Open toothed belts pull the moving parts of a gantry. Each belt's two ends meet at the part that it moves and must be held there, yet come free for a belt change. Three a machine: 450 a year.

Datum: the mounting face, and the belt's centreline on it.
- Belt: HTD, 3 mm pitch, 9 wide, its edge toward the mounting face.
- At two places the belt's middle runs 7.5 off the mounting face, at the third 8.5. One part should suit all.
- A fixed plate passes 15 off the mounting face.
- M3 threads lie 7 to one side of the belt's line, the side that its teeth face, and 12 either way along it.
- Pull: up to 165 N on one end.
- The ends are pushed in from the side away from the mounting face.

The belt's own teeth should hold it, so the clamp is a block with a toothed slot. Eleven fine pockets at 3 mm pitch are slow to mill and, at 450 a year, not worth a mould. Powder-printed nylon forms them at no extra effort.

Each belt end fills about five pockets, so a tooth carries 165 / 5 = 33 N. On 9 x 1.2 mm of flank that is about 3 MPa.

As drawn, though, the belt does not go in. The outermost pockets stand 15 from the clamp's middle and the belt's next teeth at 18, but the block runs on to 19.5. There the slot is only 1.18 wide, and the belt with a tooth is 2.4. From 17 out to each end face, the slot must be cut 1.2 deeper on the pockets' side. The five pockets for each end stay as they are.

The slot is 11.5 deep in a block 14 high, which leaves 1 mm to the passing plate. Its floor is 2.5 above the mounting face. A belt centred at 7.5 spans 3 to 12 and one at 8.5 spans 4 to 13, so both lie fully inside.

The block is 39 x 17 mm, with 4.4 mm of wall on the slot's free side. Both screws stand on the other side, their heads sunk by 4 mm.

CAD program (FreeCAD, mm):

```python
"""Belt clamp."""

import FreeCAD as App
import Part
from FreeCAD import Vector

CLEAR = {3: 3.4, 4: 4.5, 5: 5.5}
COUNTERBORE = {3: 6.5, 4: 8, 5: 10}


def row(pitch, count, middle=0.0):
    return [middle + pitch * (k - (count - 1) / 2) for k in range(count)]


BELT_PITCH = 3
BELT_W = 9
BELT_LAND = 0.38
BELT_BACK = 0.8
CLAMP_L, CLAMP_Y, CLAMP_H, CLAMP_SCREWS, CLAMP_SINK = 39, (-5, 12), 14, [(-12, 7), (12, 7)], 4


def drilled(shape, points, d, depth):
    for p in points:
        shape = shape.cut(Part.makeCylinder(d / 2, depth, p - Vector(0, 0, depth)))
    return shape


def counterbored(shape, points, m, depth, sink):
    shape = drilled(shape, points, CLEAR[m], depth)
    return drilled(shape, points, COUNTERBORE[m], sink)


def make_belt_clamp():
    """Both ends of a belt are pushed sideways into a slot with HTD 3M teeth."""
    half = (BELT_BACK + BELT_LAND) / 2
    clamp = Part.makeBox(CLAMP_L, CLAMP_Y[1] - CLAMP_Y[0], CLAMP_H, Vector(-CLAMP_L / 2, CLAMP_Y[0], 0))
    corners = [e for e in clamp.Edges if abs(e.CenterOfMass.z - CLAMP_H / 2) < 1e-6]
    clamp = clamp.makeFillet(2, corners)

    depth = BELT_W + 2.5
    floor = CLAMP_H - depth
    slot = Part.makeBox(CLAMP_L, 2 * half, depth, Vector(-CLAMP_L / 2, -half, floor))
    teeth = [Part.makeCylinder(1, depth, Vector(x, half + 0.2, floor)) for x in row(BELT_PITCH, 11)]
    clamp = clamp.cut(slot.multiFuse(teeth).removeSplitter())

    screws = [Vector(x, y, CLAMP_H) for x, y in CLAMP_SCREWS]
    clamp = counterbored(clamp, screws, 3, CLAMP_H, CLAMP_SINK)
    return clamp.removeSplitter()


result = make_belt_clamp()
Part.show(result)
```
